This is the inner half of a slip clutch in a toy's gearbox: it turns a 3 mm hexagon shaft at about 53 rpm, carries up to 0.10 N·m in normal running, and must let go near 0.14 N·m before the gears suffer. Its partner is a moulded cup gear that it also has to centre, 15.8 mm inside and 4.85 mm deep, with twelve notches 0.55 mm deep whose flanks slope at 60° for forward drive and 20° for reverse, and a 5.8 mm hole in its floor. From the cup's open face as datum, plain bearings in the case lie from 3.2 to 14.1 mm in front (5.85 mm bore) and from 6.5 to 12.5 mm behind (5.8 mm bore); 20,000 are needed a year.

A clutch with a separate spring would need several pieces and a setting. Acetal is springy and slides well, so I mould hub, springs and journals as one.

Three spokes each carry a curved arm with a nose. Twelve notches divide by three, so all the noses drop in together and share the load: 0.14 N·m is about 6 N on each. An arm tapers from about 1.55 to 1.05 mm, which spreads the bending along it, and its root is filleted, 0.5 mm outside and 0.8 mm inside. I estimate 37 MPa at slip. The slip torque depends on friction and needs testing.

Each spoke ends in a pilot at 7.8 mm radius, 0.1 mm inside the cup's wall, so the gear stays centred while the arms flex. Journals of 5.6 mm run in the case on both sides, and a 6.7 mm shoulder takes the thrust in front. The hexagon bore is 3.12 mm across flats, straight for 5 mm in the middle and opening toward both ends so that the core pins draw.

The part in CadQuery (millimetres):

```python
"""Clutch hub. Each spoke ends in a pilot that centres the output gear, and carries a tapered spring arm with a nose."""

import math
import cadquery as cq

FINE = 0.6  # degrees: ribs, bores and seats
PLAY = 0.2
LEAD_IN = 0.3
HEX_SLIDE = 3.12
HEX_LAND = 2.5
JOURNAL_D = 5.6
SHOULDER_D = 6.7
OUTPUT_W = 4.8
OUTPUT_HUB = (-8.3, 12.2)
OUTPUT_SHOULDER = -3
CLUTCH_ARMS = 3
LAND_R = 7.9
NOTCH_DEEP = 0.55
SPRING_ARM_R, SPRING_ARM_T, SPOKE_W, PILOT_SWEEP, NOSE_AT, NOSE_FLAT, NOSE_FLANKS = 7.2, (1.55, 1.05), 2, 22, 83, 0.3, (60, 20)
SPRING_ARM_FILLETS = (0.5, 0.8)  # outside and inside each arm's root


def polar(radius, degrees):
    return radius * math.cos(math.radians(degrees)), radius * math.sin(math.radians(degrees))


def slope(length, degrees):
    return length * math.tan(math.radians(degrees))


def band(outer, inner):
    """A plate between two arcs, each given by three points."""
    return (
        cq.Workplane("XY")
        .moveTo(*outer[0])
        .threePointArc(outer[1], outer[2])
        .lineTo(*inner[2])
        .threePointArc(inner[1], inner[0])
        .close()
        .extrude(OUTPUT_W)
    )


def hexagon(across_flats, z):
    """A hexagon at height z, with a corner on +x."""
    return cq.Workplane("XY", origin=(0, 0, z)).polygon(6, across_flats / math.cos(math.radians(30)))


def clutch_tooth(foot, tip):
    """A nose of the clutch hub; its steep flank takes the forward drive."""
    steep, gentle = (NOTCH_DEEP / slope(1, angle) for angle in NOSE_FLANKS)
    runs = [(foot, 0), (LAND_R, 0), (tip, steep), (tip, steep + NOSE_FLAT), (LAND_R, steep + NOSE_FLAT + gentle),
        (foot, steep + NOSE_FLAT + gentle)]
    return [polar(radius, NOSE_AT + math.degrees(run / LAND_R)) for radius, run in runs]


nose = clutch_tooth(SPRING_ARM_R - SPRING_ARM_T[1] / 2, LAND_R + NOTCH_DEEP - 0.05)
start, end = -PILOT_SWEEP / 2, math.degrees(math.atan2(nose[-1][1], nose[-1][0]))
angles, thick = (start, (start + end) / 2, end), (SPRING_ARM_T[0] + 0.1, sum(SPRING_ARM_T) / 2, SPRING_ARM_T[1] - 0.1)
outer, inner = [polar(SPRING_ARM_R, a) for a in angles], [polar(SPRING_ARM_R - t, a) for a, t in zip(angles, thick)]

spoke = cq.Workplane("XY").center((SPRING_ARM_R - 1) / 2, 0).rect(SPRING_ARM_R - 1, SPOKE_W).extrude(OUTPUT_W)
pilot = band(*([polar(radius, a) for a in (start, 0, -start)] for radius in (LAND_R - PLAY / 2, SPRING_ARM_R - 0.5)))
arm = (
    band(outer, inner)
    .union(cq.Workplane("XY").polyline(nose).close().extrude(OUTPUT_W))
    .union(spoke)
    .union(pilot)
)
roots = polar(SPRING_ARM_R, -start), (SPRING_ARM_R - SPRING_ARM_T[0], SPOKE_W / 2)
for root, radius in zip(roots, SPRING_ARM_FILLETS):
    arm = arm.edges("|Z").edges(cq.selectors.NearestToPointSelector((*root, OUTPUT_W / 2))).fillet(radius)

# shoulder and journals, each narrowing towards its end
bottom, top = OUTPUT_HUB
hub = (
    cq.Workplane("XZ")
    .polyline([
        (0, bottom),
        (JOURNAL_D / 2 - slope(OUTPUT_SHOULDER - bottom, FINE), bottom),
        (JOURNAL_D / 2, OUTPUT_SHOULDER),
        (SHOULDER_D / 2 - slope(-OUTPUT_SHOULDER, FINE), OUTPUT_SHOULDER),
        (SHOULDER_D / 2, 0),
        (SHOULDER_D / 2, OUTPUT_W),
        (JOURNAL_D / 2, OUTPUT_W),
        (JOURNAL_D / 2 - slope(top - OUTPUT_W, FINE), top),
        (0, top),
    ])
    .close()
    .revolve(360, (0, 0, 0), (0, 1, 0))
    .faces("<Z or >Z")
    .edges()
    .fillet(LEAD_IN)
)
for i in range(CLUTCH_ARMS):
    hub = hub.union(arm.rotate((0, 0, 0), (0, 0, 1), i * 360 / CLUTCH_ARMS))

# A straight land on each side of z = 0, from which the bore opens out to its ends.
hub = hub.cut(hexagon(HEX_SLIDE, -HEX_LAND).extrude(2 * HEX_LAND))
for z in OUTPUT_HUB:
    land = math.copysign(HEX_LAND, z)
    mouth = HEX_SLIDE + 2 * slope(abs(z - land), FINE)
    hub = hub.cut(hexagon(mouth, z).extrude(land - z, taper=FINE))

result = hub
```
